- Covers the cooling window in a mower's side wall: air passes, hands and branches don't.
- Lies against the inside of the wall. Datum: y forward, z up from the ground.
- Window: its top is an arc of radius 620 about (424, −136), from y 175 to 712. Its lower edge runs through (100, 372), (135, 322), (300, 336), (606, 350), (630, 340), (675, 343) and (705, 365).
- M4 screws through the wall at (291, 465), (548, 467), (432, 332) and (731, 358). The first two go through lugs of radius 7, which the wall reaches into the window.
- A 116 mm round gearbox boss at (224, 336) passes through the plane.
- Behind the left cover, 27 mm further in and around (690, 334), the lift's push rod closes a gap to 4 mm with 1,500 N.
- Above, there is room up to radius 648, and ahead of y 648 up to 644. At y 640 the front cover's lip comes down to radius 632.
- Heat from engine and motors, rain, grass dust.
- It must come off for cleaning. 1,200 a year.

The cover carries only knocks, so 1.5 mm DC01 sheet is enough, flat and laser-cut. The laser makes outline and holes in one run, so a pattern of many holes needs no tool.

The top edge follows the window's arc at radius 628, which laps the wall by 8 mm. Round the gearbox boss I cut a notch of radius 61, with 3 mm of air, so the cover never touches the drive.

The vents are 10 mm across, on a diagonal grid with 15.8 mm between neighbours. That leaves 5.8 mm of metal between holes. The grid is turned by 12 degrees. I leave out every hole whose centre is within 13 mm of the window's edge or 16 mm of a screw, so no vent is half covered by the wall and the screws sit on plain sheet. Four 4.5 mm holes take the screws. Powder coat keeps the cut edges from rusting.

The push rod sets the vents' size, as its gap is only 27 mm behind the left cover. For round holes of 10 mm ISO 13857 asks for 20 mm to a moving part, so 7 mm are to spare. Vents of 12.5 mm with 19.8 mm between neighbours would give the same share of open area, but they stop a hand and not a finger: over 12 mm the standard asks for 120 mm, and they would miss that by 93 mm.

The part in CadQuery (millimetres):

```python
"""Side cover, drawn flat: x here is the brief's y, y is its z, and the sheet's thickness runs up from z = 0."""

import math
import cadquery as cq

SKIN = 1.5  # thickness of the sheet
ARCH_Y = 424
ARCH_Z = -136
WINDOW_R = 620
WINDOW_FROM, WINDOW_TO = -23.7, 27.7
WINDOW_SILL = [(705, 365), (675, 343), (630, 340), (606, 350), (300, 336), (135, 322), (100, 372)]
INSERT_EDGE = [(740, 366), (740, 350), (715, 346), (680, 334), (470, 334), (445, 322), (415, 322), (390, 329), (300, 327), (130, 314), (90, 373)]
INSERT_LAP = 8
SILL_SCREWS = [(432, 332), (731, 358)]
INSERT_FIELD = (345, 455)  # one hole of the cover's grid
INSERT_SKEW = 12
VENT = 10  # at most, as the push rod's gap is 27 behind the left cover: ISO 13857
VENT_STEP = 11.2
DRIVE_Y, DRIVE_Z, MOTOR_RISE = 224, 280, 56
GEARBOX_R = 58
CLEAR = {3: 3.4, 4: 4.5, 5: 5.5, 6: 6.6, 8: 9, 10: 11}  # ISO 273


def polar(r, degrees, centre=(0, 0)):
    return (centre[0] + r * math.cos(math.radians(degrees)), centre[1] + r * math.sin(math.radians(degrees)))


def arch(r, degrees):
    """(y, z) on a circle about the centre of the window's arc, so many degrees ahead of its crown."""
    return polar(r, 90 - degrees, (ARCH_Y, ARCH_Z))


INSERT_SCREWS = [arch(WINDOW_R - 4, -12.5), arch(WINDOW_R - 4, 11.6), *SILL_SCREWS]


def insert_vents():
    """A diagonal grid of holes, skewed, wherever it keeps clear of the window's edge, the gearbox and the screws."""
    edge = [*(arch(WINDOW_R, WINDOW_FROM + (WINDOW_TO - WINDOW_FROM) * k / 20) for k in range(21)), *WINDOW_SILL]
    rim = cq.Workplane("XY").polyline(edge).close().val()
    window = cq.Face.makeFromWires(rim)
    grid = [polar(j * VENT_STEP, INSERT_SKEW + 90, polar(i * VENT_STEP, INSERT_SKEW, INSERT_FIELD)) for i in range(-24, 33) for j in range(-17, 4) if (i + j) % 2 == 0]

    def is_clear(p):
        point = cq.Vertex.makeVertex(*p, 0)
        return (
            window.distance(point) < 1e-6
            and rim.distance(point) > 13
            and math.dist(p, (DRIVE_Y, DRIVE_Z + MOTOR_RISE)) > GEARBOX_R + 14
            and all(math.dist(p, s) > 16 for s in INSERT_SCREWS)
        )

    return [p for p in grid if is_clear(p)]


top = WINDOW_R + INSERT_LAP
gearbox = cq.Workplane("XY").moveTo(DRIVE_Y, DRIVE_Z + MOTOR_RISE).circle(GEARBOX_R + 3).extrude(SKIN)
cover = (
    cq.Workplane("XY")
    .polyline([arch(top, WINDOW_TO + 0.7), *INSERT_EDGE, arch(top, WINDOW_FROM - 0.3)])
    .threePointArc(arch(top, 0), arch(top, WINDOW_TO + 0.7))
    .close()
    .extrude(SKIN)
    .cut(gearbox)
    .faces(">Z")
    .workplane(origin=(0, 0, 0))
    .pushPoints(insert_vents())
    .hole(VENT)
    .pushPoints(INSERT_SCREWS)
    .hole(CLEAR[4])
)

result = cover
```
